Above a vacuum chamber, a flat sheet wall of 2.4 kg closes the cabinet's front between two posts, with a nominal gap of 3 mm at each side that varies with the welded frame. A bracket at each end must hold the wall to its post at any gap from 0 to 6 mm. From the wall's front face, the post's inner face and the bracket's mid-height, the post has M5 threads 13 mm forward, 75 mm above and below; the wall has slots for M5, 11 mm long sideways and 6 mm high, centred 19 mm from the post, 40 mm above and below; a frame rail crosses 24 mm in front of the wall from 115 mm up, and another cover ends 118.5 mm down. The yearly need is 80.

Because the frame is welded, the gap beside the wall can't be relied on. A loose angle takes up the error: it is screwed hard to the post, and the wall slides on it before its own screws are tightened. The wall's slots already give an M5 screw 3 mm either way, so the angle needs only plain 5.5 mm holes.

The leg on the wall is 32 mm wide and covers the slots with 7.5 mm to spare. The leg on the post is 21.5 mm, which passes 2.5 mm behind the frame's rail. At 234 mm long the angle ends 1.5 mm above the cover below.

Each angle carries half the wall, 12 N, so 2 mm DC01 is plenty. It is laser cut, bent once and powder coated by itself.

The holes lie evenly about mid-height. Turned end for end, the same part fits the opposite post.

CAD program (build123d, mm):

```python
"""Wall angle, as it stands on the left post. x = 0 is the wall's front face, with x forward, and z = 0 is mid-height.
y = 0 is the cabinet's middle, so the post's inner face is y = -280."""

from functools import cache
from build123d import *

CLEAR = {3: 3.4, 4: 4.5, 5: 5.5, 6: 6.6, 8: 9}  # clearance holes
WIDTH = 710
POST = 75
RAIL = 25
SIDE_Y = WIDTH / 2
BAY_Y = SIDE_Y - POST
WALL_X = 394
WALL_T = 2
UPPER_WALL_Z, WALL_ANGLE_W, WALL_BOLTS = (1740, 1890), 32, (261, 40)  # screws into the posts; bolts from the middle
FRAME_PLAY = 3
CHAMBER_TOP = 1695
CHAMBER_H = 457
PLATE_T = 20
CHAMBER_FLOOR = CHAMBER_TOP - PLATE_T - CHAMBER_H
CHAMBER_MID = CHAMBER_FLOOR + CHAMBER_H / 2
FRONT = (1, 0, 0)
UP = (0, 0, 1)
ADD, CUT = Mode.ADD, Mode.SUBTRACT
HERE, FLIP, BOTH = Location(), Rot(180, 0, 0), (-1, 1)


def at(point, way=UP, x=None):
    """The place at a point whose z axis looks that way."""
    return Plane(origin=point, x_dir=x, z_dir=way).location


def seen_from(place, others):
    return [place.inverse() * other for other in others]


def outline(points, plane=Plane.XY):
    """A sketch through (u, v) corners; (u, v, r) is rounded, and (u, v, -c) chamfered."""
    with BuildSketch(plane) as sketch:
        Polygon(*[point[:2] for point in points], align=None)
        for u, v, *size in points:
            if size and size[0]:
                (fillet if size[0] > 0 else chamfer)(sketch.vertices().sort_by_distance((u, v, 0))[0], abs(size[0]))
    return sketch.sketch


def beside(line, gap, radius=0):
    """The line that runs gap to the left of a line whose bends have that radius."""
    ways = [(Vector(b) - Vector(a)).normalized() for a, b in zip(line, line[1:])]
    points = []
    for point, a, b in zip(line, ways[:1] + ways, ways + ways[-1:]):
        spot, bend = Vector(point) + Vector(UP).cross(a + b) * (gap / (1 + a.dot(b))), a.cross(b).Z
        points.append((spot.X, spot.Y, radius - gap * (1 if bend > 0 else -1) if radius and abs(bend) > 1e-6 else 0))
    return points


def folded(line, t, inside=None):
    """The section of sheet along its middle line; the inside radius is one thickness unless given."""
    radius = (inside or t) + t / 2
    return beside(line, -t / 2, radius) + beside(line, t / 2, radius)[::-1]


def prism(points, start, end, plane=Plane.XY, mode=ADD):
    extrude(outline(points, plane.offset(start)), amount=end - start, dir=plane.z_dir, mode=mode)


def rod(d, z0, z1, places=(HERE,), mode=ADD):
    with Locations(*places), Locations((0, 0, (z0 + z1) / 2)):
        Cylinder(d / 2, z1 - z0, mode=mode)


def bore(d, z0, z1, places=(HERE,)):
    rod(d, z0, z1, places, CUT)


SIDE_WALL_Z = CHAMBER_MID
WALL_SCREWS = [at((WALL_X + 15, j * (BAY_Y - WALL_T), z), (0, -j, 0)) for j in BOTH for z in (SIDE_WALL_Z - 120, SIDE_WALL_Z + 120, *UPPER_WALL_Z)]
WALL_ANGLES = [Pos(WALL_X + WALL_T, 0, sum(UPPER_WALL_Z) / 2) * side for side in (HERE, FLIP)]
ANGLE_BOLTS = [angle * at((WALL_T, -WALL_BOLTS[0], k * WALL_BOLTS[1]), FRONT) for angle in WALL_ANGLES for k in BOTH]


@cache
def make_wall_angle():
    mid, half = WALL_T / 2, sum(UPPER_WALL_Z) / 2 - CHAMBER_TOP - FRAME_PLAY
    with BuildPart() as angle:
        prism(folded([(RAIL - WALL_T - FRAME_PLAY / 2, mid - BAY_Y), (mid, mid - BAY_Y), (mid, WALL_ANGLE_W - BAY_Y)], WALL_T), -half, half)
        bore(CLEAR[5], -WALL_T, 0, seen_from(WALL_ANGLES[0], WALL_SCREWS[2:4] + ANGLE_BOLTS[:2]))
    return angle.part


result = make_wall_angle()
```
